Two screw heads stand proud on top of each tail coupling of a drone. We want them smoothly covered from the airflow, yet within reach of a hex key whenever the tail comes off.

- Datum: the coupling's axis and its front face, in mm.
- The coupling is 36 in diameter. A band of 39 covers its first 8, with a short slope behind it to 9.5. From 56 to 66 it tapers to 32.
- The M5 button heads are 9.5 across. They stand on top at 17 and 45 from the front face, and reach 20.1 from the axis.
- The cover stays on the coupling when the screws are out.
- Rotor blades sweep overhead, so stay within 40 of the axis.
- Only air and handling load it. Rain and sun.
- Two per aircraft: 200 a year.

No real load acts here, so shape decides. The underside must fit a cylinder and a cone, which sintered PA12 gives directly, with 0.12 mm left for glue.

The rib is 15 mm wide and runs from just behind the band to 64 mm. Its top lies 21.5 mm from the axis, so the second head sits about 1.4 mm below it, and the blades stay far above. Behind the second screw, from 54 mm on, the top slopes down to end about 1 mm above the coupling's taper. Behind the slope at the front, the long upper edges are rounded to 1.5 mm.

A square front of full height would stand 2 mm above the band, straight in the airflow, while the bare heads stand only about 0.6 mm above it. So the top slopes up from 19.5 mm off the axis at the front end, level with the band, to 21.5 mm at 20 mm from the datum face; the first head still lies about 0.4 mm or more below that slope. The slope is part of a cone about the coupling's axis, as a flat one would leave the front corners 1.4 mm above the round band.

Two 11 mm holes let the screw heads and the key through, so the cover can stay bonded for good. They leave 2 mm of wall on each side, enough for a piece that only guides air.

CAD program (CadQuery, mm):

```python
"""Coupling rib. Fairs in the heads of the coupling's screws.

z runs aft along the coupling's axis from its front face, and the top is -x.
"""

import cadquery as cq

BOND = 0.12  # glue line
DRIVER_HOLE = 11
COUPLING_D = 36
COUPLING_LENGTH = 66
COUPLING_BAND = (39, 8)
COUPLING_RIB = (15, 21.5)
COUPLING_KEYS = (17, 45)


def sleeve(profile):
    """A turned piece from its half section as (radius, z)."""
    return cq.Workplane("XZ").polyline(profile).close().revolve(360, (0, 0, 0), (0, 1, 0))


COUPLING_TAPER = (16, 10)  # radius at the tail boom, and length
COUPLING = [
    (COUPLING_BAND[0] / 2 - 1, 0), (COUPLING_BAND[0] / 2, 1), (COUPLING_BAND[0] / 2, COUPLING_BAND[1]), (COUPLING_D / 2, COUPLING_BAND[1] + 1.5),
    (COUPLING_D / 2, COUPLING_LENGTH - COUPLING_TAPER[1]), (COUPLING_TAPER[0], COUPLING_LENGTH),
]

(width, top), start = COUPLING_RIB, COUPLING_BAND[1] + 1.6
rib = (
    cq.Workplane("XZ")
    .polyline([(-10, start), (-top, start), (-top, COUPLING_LENGTH - 12), (-COUPLING_TAPER[0] - 1.4, COUPLING_LENGTH - 2), (-10, COUPLING_LENGTH - 2)])
    .close()
    .extrude(width / 2, both=True)
    .edges("|Z and <X")
    .fillet(1.5)
)
# The front rises as a cone from the band's height
rib = rib.cut(sleeve([(COUPLING_BAND[0] / 2, start), (top + 1, start - 1), (top + 1, 25)]))
rib = rib.cut(sleeve([(0, 0), *((r + BOND, z) for r, z in COUPLING), (0, COUPLING_LENGTH)]))
rib = rib.cut(
    cq.Workplane("YZ")
    .pushPoints([(0, z) for z in COUPLING_KEYS])
    .circle(DRIVER_HOLE / 2)
    .extrude(-COUPLING_D)
)

result = rib
```
